A window robot's turning discs are under suction, and air must not leak in between each disc and the fixed chassis. Datum: the disc's axis and its flat upper face, z = 0.

- Disc: ABS, with a smooth flat face from radius 36 to 46 mm. It turns both ways at 70 rpm.
- Chassis: its underside is at z = 2.5, with a ring groove 0.5 mm deep between radii 36.7 and 40.1.
- Pressure: 2.8 kPa lower inside the ring than outside.
- Drag must stay below 0.1 N m a disc.
- The seal stays on the chassis when the disc is taken off.
- Water and window cleaner get to it.
- 60,000 pieces a year, two to a robot.

A pressure difference this small can do the sealing itself, if the lip points outward: outside air then lies above it and presses it down on the disc. The pressed ring between radii 40 and 44.2 is about 1,100 mm², so the air adds 3.1 N. At a friction of 0.5 that is 0.07 N m, which leaves 0.03 for the lip's own spring, to be tested.

Nitrile rubber, pressed in a mould, is soft and stands the water. The foot fills the chassis's groove from radius 36.8 to 40 and is bonded there, standing 1 mm below the underside. From it a lip about 0.85 mm thick slopes out and down. As moulded, its edge lies 0.6 mm below the disc's face, so it is always bent a little and touches before the fan has built up any suction.

CAD program (build123d, mm):

```python
"""Lip seal. Its lip is drawn as moulded, into the disc; it points outward, so that the outside air presses it on.
The disc is the wheel of the names below, and its upper face, the brief's z = 0, lies here at z = WHEEL_TOP = 17.5."""

from build123d import *

BASE_Z = 20
WHEEL_TOP = 17.5
SEAL_R = (36.8, 40)
SEAL_SINK = 0.5
LIP_R = 44.2
LIP_PRELOAD = 0.6


def outline(corners, plane=Plane.XY):
    """A polygon; a third number rounds that corner."""
    with BuildSketch(plane) as sketch:
        turn = sum(a[0] * b[1] - a[1] * b[0] for a, b in zip(corners, [*corners[1:], corners[0]]))
        Polygon(*[c[:2] for c in (corners if turn > 0 else corners[::-1])], align=None)
        for x, y, radius in (c for c in corners if len(c) == 3):
            fillet(sketch.vertices().sort_by_distance((x, y))[0], radius)
    return sketch.sketch


def section(*corners):
    """Half a section (radius, z) to revolve."""
    return outline(corners, Plane.XZ)


LIP_Z = WHEEL_TOP - LIP_PRELOAD

(inner, outer), top, foot = SEAL_R, BASE_Z + SEAL_SINK, BASE_Z - 1
with BuildPart() as seal:
    revolve(section((inner, top), (outer, top), (outer, foot + 0.65), (LIP_R + 0.35, LIP_Z + 0.8), (LIP_R, LIP_Z), (outer - 0.6, foot), (inner, foot)), Axis.Z)

result = seal.part
```
